Water from a wash hose must not creep under the tail cover of a spraying drone where its edge stands over a flat deck. With x rearward from the aircraft's centre and y sideways, the cover's outer face runs along y ±178 from x 290, round corners of 60 mm radius, and across at x 393; its wall is 2 mm thick and stops 6 mm above the deck. Inside it, lugs 12 × 18 mm rest on round spacers, 6 mm across and 7 mm high, at x 313, y ±170 and x 385, y ±74. Rails, which fill y ±158 to ±170 at the deck, end at x 288, and a foam collar round the tail arm presses down on the middle of the tail edge. One is needed for each aircraft, 300 a year.

A single U-shaped piece has no joints at the corners, where strips would leak. It is laser-cut from 9 mm foam sheet, so it needs no tool.

The wall squeezes the foam from 9 to 6 mm, a third, and the lugs squeeze it to 7 mm. This takes up unevenness in a formed cover.

The band is 8 mm wide and starts 0.2 mm inside the cover's outer face. It therefore stays hidden and reaches well inside the 2 mm wall. Round each spacer it grows into an eye 15 mm across, with a 6.4 mm hole that slips over the spacer.

The band runs unbroken across the tail, so the arm's collar has foam to close on. The band itself stops at x 290, 2 mm behind the rails, and through that gap wash water would run in behind it. Each end therefore has a foot from x 287 to 297 that reaches inward to y ±160 and presses 1 mm into the rail's end face.

The gap goes on upward between rail and cover, where a flat gasket can't reach, and without more foam water still gets in above the foot. The cover's designer is asked for an upright strip on each side, glued to the rail's end and standing on the foot: 9 mm thick, 60 mm high, and 17 mm wide at the foot, narrowing to 14 mm as the cover's wall leans in. The foam on the upper deck ends at x 284, and its designer is asked to run it on 4 mm to meet the strip.

CAD program (build123d, mm):

```python
"""Rear rim gasket."""

import math
from collections import namedtuple
from build123d import *

Z = Vector(0, 0, 1)
BOTH = (1, -1)
COVER_T = 2
RIM_GASKET_T = 9
SPACER_D = 6
FRONT_PLAN, FRONT_ROUND = [(177, 180), (296, 180), (398, 112)], (9, 60, 36)
REAR_PLAN, REAR_ROUND = [(243, 178), (393, 178)], (9, 52)
NOTCH_X = 290
RAIL_Y, RAIL_END = 170, 288
RIM_FOOT, RIM_PRESS = 10, 1  # a square foot at each end, and how far it presses into the rail's end face
LUG_Y, LUG_SIZE = 74, (12, 18, 16)
Bore = namedtuple("Bore", "at along d depth tap thread")


def plain(at, along, d, depth):
    return Bore(Vector(at), Vector(along), d, depth, 0, 0)


def mirrored(half):
    """An outline that is symmetric about its first axis, from one half."""
    return [*((u, -v) for u, v in half), *reversed(half)]


def near(shapes, points):
    return [min(shapes, key=lambda s: (Vector(s.center()) - Vector(p)).length) for p in points]


def polar(length, degrees):
    return Vector(length * math.cos(math.radians(degrees)), length * math.sin(math.radians(degrees)), 0)


def cover_plan(end, inset=0):
    """The outline of a cover at its rim, drawn toward +x."""
    half, radii = (FRONT_PLAN, FRONT_ROUND) if end > 0 else (REAR_PLAN, REAR_ROUND)
    with BuildSketch() as plan:
        Polygon(*mirrored(half), align=None)
        for (x, y), radius in zip(half, radii):
            fillet(near(plan.vertices(), [(x, y), (x, -y)]), radius + 8)
        if inset:
            offset(amount=-inset)
    return plan.sketch


def lug_places(end):
    """Where the cover's lugs meet its wall at the rim, with x pointing outward."""
    (x0, y0), (x1, y1) = FRONT_PLAN[1:] if end > 0 else REAR_PLAN
    slant = math.degrees(math.atan2(y1 - y0, x1 - x0))
    flank = Vector(x0, y0) + polar(38 if end > 0 else 70, slant)
    spots = [spot for side in BOTH for spot in ((x1, side * LUG_Y, 0), (flank.X, side * flank.Y, side * (slant + 90)))]
    return [Pos(x, y) * Rot(0, 0, angle) * Pos(-COVER_T, 0) for x, y, angle in spots]


LUG_HOLE = plain((-LUG_SIZE[0] / 2, 0, 0), Z, 2.3, 11)


def lug_bolts(end):
    return [tuple((place * Pos(LUG_HOLE.at)).position)[:2] for place in lug_places(end)]


def pierce(points, d):
    add([Pos(*point) * Face(Wire.make_circle(d / 2)) for point in points], mode=Mode.SUBTRACT)


end = -1

with BuildPart() as part:
    with BuildSketch():
        add(cover_plan(end, 0.2))
        add(cover_plan(end, 8.2), mode=Mode.SUBTRACT)
        with Locations(*lug_bolts(end)):
            Circle(7.5)
        Rectangle(2 * NOTCH_X, 400, mode=Mode.SUBTRACT)
        with Locations(*mirrored([(RAIL_END - RIM_PRESS + RIM_FOOT / 2, RAIL_Y - RIM_FOOT / 2)])):  # feet close the gaps at the rails
            Rectangle(RIM_FOOT, RIM_FOOT)
        pierce(lug_bolts(end), SPACER_D + 0.4)
    extrude(amount=RIM_GASKET_T)

result = part.part
```
